An underwater vehicle carries its gripper below a keel bar, and the gripper must come off with one screw.

- Gripper: a round aluminium barrel, 36 mm across; its axis lies 25 mm below the bar's underside.
- Bar: 30 mm wide. Two M5 screws come down through it, 16 mm apart across the bar, and reach 7 mm below its underside.
- The jaw tips are 225 mm ahead of the screws and lift 1 kg in water.
- The barrel must not turn or slide, and must not be dented.
- The clamping screw must be reached from below.
- Sea water; ten a year.

A split ring grips the barrel all round and doesn't dent it. It is milled from 6061, like the barrel, so the two don't corrode each other.

The payload pulls 10 N x 225 mm = 2.25 N·m. With the ring 25 mm long, its edge is 12.5 mm from the M5 screws, which share 180 + 10 = 190 N; 7 mm of thread in aluminium takes that easily.

The outline is as wide as the bar on top and leaves 5 mm of wall at the side and below. On the other side it grows out to 31 mm for the pinch screw. A slit of 1.5 mm opens the ring there. One M4x16 enters from below, its head in an 8 mm well, with 7 mm of clearance hole under the slit and 7 mm of thread above it. Slackening it frees the gripper while the clamp stays on the bar.

The model, in CadQuery:

```python
"""Gripper clamp. The origin is on the barrel's axis, midway along the clamp; y points up to the bar and z ahead.

KEEL_TOP and GRIPPER_AT are heights and places on the vehicle, whose z is up. In the clamp's own frame AFT points up and AHEAD down.
"""

import cadquery as cq

SIDES = (1, -1)
CLEARANCE = {2.5: 2.9, 3: 3.4, 4: 4.5, 5: 5.5, 6: 6.6}
KEEL_TOP = -138
KEEL_WIDE = 30
KEEL_HIGH = 20
GRIPPER_AT, GRIPPER_D = (0, -85, -183), 36
CLAMP_LONG = 25
CLAMP_SCREW_X = 8
CLAMP_SLIT = 1.5
PINCH_X = -24.5
PINCH_SEAT = -8
CLAMP_TOP = KEEL_TOP - KEEL_HIGH - GRIPPER_AT[2]
CLAMP_OUTLINE = [(KEEL_WIDE / 2, CLAMP_TOP), (23, 11), (23, -11), (11, -23), (-17, -23), (-31, -9), (-31, 9), (-KEEL_WIDE / 2, CLAMP_TOP)]


pinch = cq.Workplane("XZ", origin=(0, PINCH_SEAT, 0))
clamp = (
    cq.Workplane("XY")
    .polyline(CLAMP_OUTLINE)
    .close()
    .extrude(CLAMP_LONG / 2, both=True)
    .cut(cq.Workplane("XY").circle(GRIPPER_D / 2).extrude(CLAMP_LONG, both=True))
    .cut(cq.Workplane("XY").box(40, CLAMP_SLIT, CLAMP_LONG).translate((-20, 0, 0)))
    .copyWorkplane(cq.Workplane("ZX", origin=(0, CLAMP_TOP, 0)))
    .pushPoints([(0, k * CLAMP_SCREW_X) for k in SIDES])
    .hole(5, 14)
    .cut(pinch.pushPoints([(PINCH_X, 0)]).circle(8 / 2).extrude(20))
    .copyWorkplane(pinch)
    .pushPoints([(PINCH_X, 0)])
    .hole(CLEARANCE[4], -PINCH_SEAT)
    .copyWorkplane(pinch)
    .pushPoints([(PINCH_X, 0)])
    .hole(4, 30)
)

result = clamp
```
